- Axle of an idler gear in a lift's gear train, which runs in grease at up to 300 rpm for a few seconds at a time.
- Datum: top face of the steel deck that carries it, up positive, mm.
- Deck: 10 thick, with a 14 mm bore. At one of the two pins a camera lies flat against its underside.
- Gear: two self-lubricating flanged bushes, 16 bore, flanges 24 across; 27 long over both flanges, starting at 0.
- Load: 1.0 kN across the pin at the lift's peak, 18.5 above the deck.
- Gear cover: its top is at 29, with a 22.6 hole round the pin, which the pin must close against dust.
- Ceiling: 30, at a second camera over that pin and at a moving plate over the other.
- The gear goes on before the pin.
- 2,000 a year.

With a camera below one pin and a ceiling close above both, there is no room for a nut or a screw head. The pin is therefore pressed into the deck from above, through the gear. Its shank is 14.03 mm, 0.03 mm over the bore, and 9.5 mm long, so it ends 0.5 mm inside the deck.

The highest stress is at the shank's root: 1,000 × 18.5 / 271 = 68 MPa, low for C45. The pin is turned, hardened and ground, since the bushes run on it.

The 15.95 mm journal stands on the deck with its shoulder, which sets the height. It is 27.2 mm long and gives the gear 0.2 mm of end play. A 22 mm head, 2 mm thick, keeps the gear down. It tops out at 29.2 mm, 0.8 mm under the ceiling, and fills the cover's hole but for 0.3 mm all round.

CAD program (FreeCAD, mm):

```python
"""Idler pin."""

import FreeCAD as App
import Part
from FreeCAD import Vector

PIVOT_PLAY = 0.05
END_PLAY = 0.2
IDLER_BUSH_BORE, IDLER_BUSH_FLANGE, IDLER_BUSH_FLANGE_T = 16, 24, 1  # ISO 3547, flanged
LIFT_DECK_Z = 152
LIFT_DECK_T = 10
HOUSING_FLANGE_T = 6
SCREW_GEAR_HUB, SCREW_GEAR_FACE = 5, 15
IDLER_SHANK, IDLER_PRESS, IDLER_HEAD = 14, 0.03, 2
LIFT_DECK_TOP = LIFT_DECK_Z + LIFT_DECK_T
HOUSING_TOP = LIFT_DECK_TOP + HOUSING_FLANGE_T
GEAR_TOP = HOUSING_TOP + SCREW_GEAR_HUB + SCREW_GEAR_FACE


def turned(profile):
    """Revolves a profile of (diameter, z) about z."""
    points = [Vector(d / 2, 0, z) for d, z in profile]
    face = Part.Face(Part.makePolygon(points + points[:1]))
    return face.revolve(Vector(0, 0, 0), Vector(0, 0, 1), 360)


def headed_pin(shank, shank_length, journal, journal_length, head):
    """Profile of a pin, from the lead-in of its shank up to its head; the shoulder is at z = 0."""
    d, high = head[0], journal_length + head[1]
    return [
        (shank - 2, -shank_length),
        (shank, 1 - shank_length),
        (shank, 0),
        (journal - 0.6, 0),
        (journal, 0.3),
        (journal, journal_length),
        (d, journal_length),
        (d, high - 0.5),
        (d - 1, high),
    ]


IDLER_PROFILE = headed_pin(
    IDLER_SHANK + IDLER_PRESS,
    LIFT_DECK_T - 0.5,
    IDLER_BUSH_BORE - PIVOT_PLAY,
    GEAR_TOP + IDLER_BUSH_FLANGE_T + END_PLAY - LIFT_DECK_TOP,
    (IDLER_BUSH_FLANGE - 2, IDLER_HEAD),
)

result = turned([(0, IDLER_PROFILE[0][1]), *IDLER_PROFILE, (0, IDLER_PROFILE[-1][1])])
Part.show(result)
```
